An outdoor sensor turret stands on a welded steel stand. On each of its four sides, a diagonal on either half must stiffen the frame between a horizontal tie and a leg.

- Tie: 30 mm square tube. Datum is the middle of its top face.
- Leg: 40 mm square tube. Its inner face is 192 mm from the datum at tie level and leans 3° inward going up, to 177 mm at the underside of the top rail, 285 mm above the tie.
- Two diagonals meet near the tie's middle, and both must be weldable all round.
- Load: 600 N push or pull, from a 40 m/s gust.
- Rain and road salt; the stand is painted after welding.
- 480 a year.

At 600 N almost any tube is strong enough, so welding and sawing decide. I take 30 x 30 x 2 mm S235 tube. Its 219 mm² see under 3 MPa, and it leaves a 5 mm step on each side of the 40 mm leg for the fillet weld.

The axis meets the tie 24 mm from the middle. The cut face there is 35 mm long, so two diagonals leave 13 mm between them for the torch. At the top the axis meets the leg 32 mm below the rail, and the 53 mm cut ends about 5 mm short of it.

That gives a slope of 58.6° and a length of 296 mm along the axis. Both ends are plain saw cuts in the same plane, 31.4° and 55.6° from square, with 0.1 mm of gap at each joint. There are no holes: the welds close both ends against water.

CAD program (build123d, mm):

```python
"""Stand brace. It lies along z: the origin is where its axis meets the cut at the tie, 24 mm from the brief's datum, and the far end is the cut at the leg.
+x faces up and toward the middle of the frame. BRACE_FROM (leg) and BRACE_TO (tie) are measured from the middle of the top rail's underside."""

import math
from functools import cache
from build123d import *

STAND_TUBE, BRACE_TUBE = (40, 2.5, 3), (30, 2, 2.5)       # side, wall, corner radius
LEG_AT, LEG_SPLAY, TIE_DROP, BRACE_TOP, BRACE_FOOT, WELD_GAP = 197, 3, 300, 32, 24, 0.1
SPLAY = math.tan(math.radians(LEG_SPLAY))
BRACE_FROM = Vector(LEG_AT - STAND_TUBE[0] / 2 + BRACE_TOP * SPLAY - WELD_GAP, -BRACE_TOP)
BRACE_TO = Vector(BRACE_FOOT, BRACE_TUBE[0] / 2 + WELD_GAP - TIE_DROP)
BRACE_SLOPE = math.degrees(math.atan2(BRACE_FROM.Y - BRACE_TO.Y, BRACE_FROM.X - BRACE_TO.X))
BRACE_CUT = (BRACE_TUBE, (BRACE_FROM - BRACE_TO).length, (BRACE_SLOPE - 90, 0), (BRACE_SLOPE - LEG_SPLAY, 0))


def sawn_tube(section, length, start, end):
    side, wall, r = section
    with BuildPart() as part:
        with BuildSketch(Plane.XY.offset(-2 * side)):
            RectangleRounded(side, side, r)
            RectangleRounded(side - 2 * wall, side - 2 * wall, r - wall, mode=Mode.SUBTRACT)
        extrude(amount=length + 4 * side)
        for z, angles, keep in ((0, start, Keep.TOP), (length, end, Keep.BOTTOM)):
            split(bisect_by=Plane((0, 0, z), z_dir=(*(-math.tan(math.radians(a)) for a in angles), 1)), keep=keep)
    return part.part


@cache
def make_stand_brace():
    return sawn_tube(*BRACE_CUT)


result = make_stand_brace()
```
